A folding drone's arms hinge between two plates at each end of its frame; this is the lower plate. Take x outward from the aircraft's middle, y from its centre line, and heights from the plate's upper face.

- Hinges at x 370, y ±266, in bushes 17 mm outside. Open arms point 56.5° outward from x.
- Each open arm rests on a 12 mm pin at x 415, y ±269.
- Frame blocks stand on the plate at y ±198, with an 8 mm dowel at x 385 and M8 bolts at x 356 and 414.
- A lock ring of 95 mm bore, centred on the arm's axis 31 mm up, slides 12 mm over the plate's end and stops 54 mm out from the hinge. The user must see when it isn't home.
- Screws: M6 at (352, 0), M5 at (420, ±80), M4 at (394, ±60).
- Each arm pulls with 8.1 kN along its axis.
- 200 a year.

The lock ring sets the section at the hinge. An ear 52 mm wide on an 8 mm plate has its outer corner √(26² + 39²) = 46.9 mm from the ring's axis, just inside the bore's radius of 47.5 mm. A 10 mm plate with the same ear would not enter.

7075 carries the pull easily in that section: 8.1 kN over (52 − 17) × 8 mm is 29 MPa beside the bush, and 60 MPa on its bore. The plate is flat, so I mill its outline and windows from 8 mm stock, and in the same setting drill and ream the bush, pin and dowel holes, which set the arms' position. A laser would be quicker, but it leaves fine cracks along a 7075 edge, and these could grow under the arms' changing pull.

Between the ears runs a band from x 343 to 435. Five rounded windows lighten it and leave solid metal round the frame blocks and the screws. A 3 mm hole in each ear, 43.5 mm out from the hinge, disappears under the ring only when the ring is fully home.

CAD program (build123d, mm):

```python
"""Lower deck. z runs up from its lower face, so the upper face, from which the brief takes heights, lies at z = 8."""

import math
from build123d import *

def sin(degrees):
    return math.sin(math.radians(degrees))


def cos(degrees):
    return math.cos(math.radians(degrees))


SIDES = (-1, 1)  # right, left
CLEAR = {3: 3.4, 4: 4.5, 5: 5.5, 6: 6.6, 8: 9, 10: 11}  # clearance holes
PRESS = 0.02
BEAM_Y = 198
DECK_IN, DECK_OUT, DECK_T, DECK_GAP = 343, 435, 8, 62
DECK_LOW = DECK_GAP / 2
DECK_MID = (DECK_IN + DECK_OUT) / 2
CORNER_BOLTS = (356, 414)
DOWEL = (8, 20)
BLOCK_MID = sum(CORNER_BOLTS) / 2
LOWER_WINDOWS = [(0, 44, 56), *[(side * y, length, width) for side in SIDES for y, length, width in ((91, 48, 40), (146, 56, 50))]]
HINGE_X = 370
HINGE_Y = 266
ARM_ANGLE = 56.5
EAR_W, EAR_END, STOP_AT, STOP_D = 52, 54, 27, 12  # stop pin
BUSH = (15, 17, 9, 23)  # lined hinge bush: bore, outside, length, flange
SOCKET_FLAT = DECK_LOW - 1.05
STOP_OFF = SOCKET_FLAT + STOP_D / 2
RING_LAP = 12
WITNESS_D = 3
RADAR_X = 352
SHELL_POSTS = (420, 80)
CARRIER_SCREWS = (394, 60)
UP = (Align.CENTER, Align.CENTER, Align.MIN)
Z = Vector(0, 0, 1)


def facing(at, way):
    """A place at a point, with its z along a direction."""
    return Plane(at, z_dir=way).location


def hole(at, way, d, depth):
    """Cuts a round hole from a point along a direction."""
    with Locations(facing(at, way)):
        Cylinder(d / 2, depth, align=UP, mode=Mode.SUBTRACT)


def outline(corners, plane=Plane.XY):
    """A face through corners (u, v) or (u, v, radius)."""
    with BuildSketch() as sketch:
        Polygon(*[c[:2] for c in corners], align=None)
        for u, v, r in (c for c in corners if len(c) > 2):
            fillet(sketch.vertices().sort_by_distance((u, v, 0))[0], r)
    face = sketch.face()
    return plane * (face if face.normal_at().Z > 0 else -face)


def on_arm(along, ahead, side=1):
    """x and y of a place beside the arm's axis, on a deck."""
    return HINGE_X + along * cos(ARM_ANGLE) + ahead * sin(ARM_ANGLE), side * (HINGE_Y + along * sin(ARM_ANGLE) - ahead * cos(ARM_ANGLE))


def deck_blank(windows):
    """The outline that both decks share: a band with a hinge ear at each end."""
    ear, lobe = EAR_W / 2, EAR_END - RING_LAP - 3
    back = (DECK_IN - HINGE_X + ear * sin(ARM_ANGLE)) / cos(ARM_ANGLE)
    half = [(*on_arm(back, -ear), 12), (*on_arm(EAR_END, -ear), 3), (*on_arm(EAR_END, ear), 3), (*on_arm(lobe, ear), 4),
            (*on_arm(lobe - 2, (DECK_OUT - on_arm(lobe - 2, 0)[0]) / sin(ARM_ANGLE)), 10)]
    with BuildPart() as deck:
        extrude(outline(half + [(x, -y, r) for x, y, r in reversed(half)]), DECK_T)
        with BuildSketch():
            for y, length, width in windows:
                with Locations((DECK_MID, y)):
                    RectangleRounded(length, width, 8)
        extrude(amount=DECK_T, mode=Mode.SUBTRACT)
        for side in SIDES:
            hole((*on_arm(0, 0, side), 0), Z, BUSH[1], DECK_T)
            hole((*on_arm(STOP_AT, STOP_OFF, side), 0), Z, STOP_D - PRESS, DECK_T)
            hole((*on_arm(EAR_END - RING_LAP + WITNESS_D / 2, 0, side), 0), Z, WITNESS_D, DECK_T)
            hole((BLOCK_MID, side * BEAM_Y, 0), Z, DOWEL[0], DECK_T)
            for x in CORNER_BOLTS:
                hole((x, side * BEAM_Y, 0), Z, CLEAR[8], DECK_T)
    return deck.part


with BuildPart() as deck:
    add(deck_blank(LOWER_WINDOWS))
    hole((RADAR_X, 0, 0), Z, CLEAR[6], DECK_T)
    for side in SIDES:
        hole((SHELL_POSTS[0], side * SHELL_POSTS[1], 0), Z, 5, DECK_T)
        hole((CARRIER_SCREWS[0], side * CARRIER_SCREWS[1], 0), Z, 4, DECK_T)

result = deck.part
```
